A turning head hangs from a bearing housing, and this shelf carries the housing off an upright. Datum: the turning axis, and the level of the upright's holes.

The upright's front face is 30.5 mm behind the axis and 42 mm wide. At datum level it has M3 clearance holes at ±15 mm and 3 mm dowel holes at ±6 mm. The housing sits 4 mm above that level on a 38 mm flange. Below the flange it has a 28.46 mm register, 7.5 mm long, then a 24 mm spigot that passes through. Its four M2.5 threads, 4.8 mm deep, lie on a 33 mm circle at 45 degrees to the upright. The head turns underneath.

Worst case is a person pressing 100 N down, 104 mm in front of the axis and 54.5 mm to one side. The axis must stand parallel to the upright. Twenty a year, dry indoor use.

At 8 mm thick the shelf takes the whole 7.5 mm register and has the upright's screws in mid-thickness. The plate is 42 mm wide, like the upright, and reaches 19 mm in front of the axis, as far as the flange.

A 28.5 mm bore takes the register. Beside it 6.75 mm of metal remains on each side, and 100 N x 104 mm on 144 mm³ is 72 MPa. The 54.5 mm to one side adds 5.5 N m of twist: 155 N up on one strip and down on the other, 35 mm apart, which over half the bore's length bends each by another 31 MPa. The sum, 103 MPa, is fine for 6061-T6. The rear joint is harder worked: 13.5 N m over a 4 mm lever puts 1.7 kN on each M3, so the threads are 10 mm deep and the screws need full torque. That joint should be load-tested.

Top face, bore and rear edge are milled in one set-up. The housing's flange is clamped to the top face, so that face and the edge set the axis parallel to the upright, and the bore sets its place. Two pressed dowels locate the edge, and can carry the twist at up to 0.5 kN each.

The part in OpenSCAD (millimetres):

```openscad
// Lower shelf. The turning axis is x = y = 0 and the upright stands toward +y; the underside is z = 0, 4 mm below the datum level.

$fn = 96;
eps = 0.01;

PLATE_Y = 69.5;  // from the turning axis back to the plate that carries the upright's slide
PITCH = 0.5;  // M3, coarse
CLEAR = 2.9;  // M2.5
DRILL_POINT = 140;
DOWEL_PRESS = 2.98;
DOWEL_REAM = 6.5;
DOWEL_DRILL = 8;
REAM_STOCK = 0.2;
SEAT_DEPTH = 1.5;
GUIDE_H = 24;
BLOCK_H = GUIDE_H - SEAT_DEPTH;
ADAPTER_T = 8.5;
UPRIGHT_W = 42;
UPRIGHT_T = 8;
UPRIGHT_Y = PLATE_Y - BLOCK_H - ADAPTER_T - UPRIGHT_T;  // front face
LOWER_T = 8;
LOWER_FRONT = 19;
LOWER_SCREW_X = 15;
LOWER_DOWEL_X = 6;
SHELF_THREAD = 10;
SHELF_DRILL = 12.5;
REGISTER_D = 28.5;
REGISTER_LEAD_IN = 0.3;
HOUSING_SCREW_R = 16.5;
VACUUM_AT = 135;

function point_length(d) = d / 2 / tan(DRILL_POINT / 2);

// A drilled hole with its point, down from z = 0.
module blind_hole(d, depth) {
    rotate_extrude()
        polygon([
            [0, -depth - point_length(d)],
            [d / 2, -depth],
            [d / 2, eps],
            [0, eps]
        ]);
}

module bore(d, depth) {
    translate([0, 0, -depth])
        cylinder(d = d, h = depth + eps);
}

module tapped_hole(size, thread, drilled) {
    blind_hole(size - PITCH, drilled);
    bore(size, thread);
}

module dowel_hole(d = DOWEL_PRESS, reamed = DOWEL_REAM, drilled = DOWEL_DRILL) {
    blind_hole(round(d) - REAM_STOCK, drilled);
    bore(d, reamed);
}

// A 90 degree countersink or lead-in, d across at the face.
module sink(d, depth) {
    translate([0, 0, -depth])
        cylinder(r1 = d / 2 - depth, r2 = d / 2 + eps, h = depth + eps);
}

// A place on the back face, with z pointing out of it.
module on_back(x) {
    translate([x, UPRIGHT_Y, LOWER_T / 2])
        rotate([-90, 0, 0])
            children();
}

difference() {
    translate([-UPRIGHT_W / 2, -LOWER_FRONT, 0])
        cube([UPRIGHT_W, LOWER_FRONT + UPRIGHT_Y, LOWER_T]);

    translate([0, 0, LOWER_T]) {
        bore(REGISTER_D, LOWER_T + eps);
        sink(REGISTER_D + 2 * REGISTER_LEAD_IN, REGISTER_LEAD_IN);
        for (k = [0:3])
            rotate([0, 0, VACUUM_AT + 90 * k])
                translate([HOUSING_SCREW_R, 0, 0])
                    bore(CLEAR, LOWER_T + eps);
    }

    for (s = [-1, 1]) {
        on_back(s * LOWER_SCREW_X)
            tapped_hole(3, SHELF_THREAD, SHELF_DRILL);
        on_back(s * LOWER_DOWEL_X)
            dowel_hole();
    }
}
```
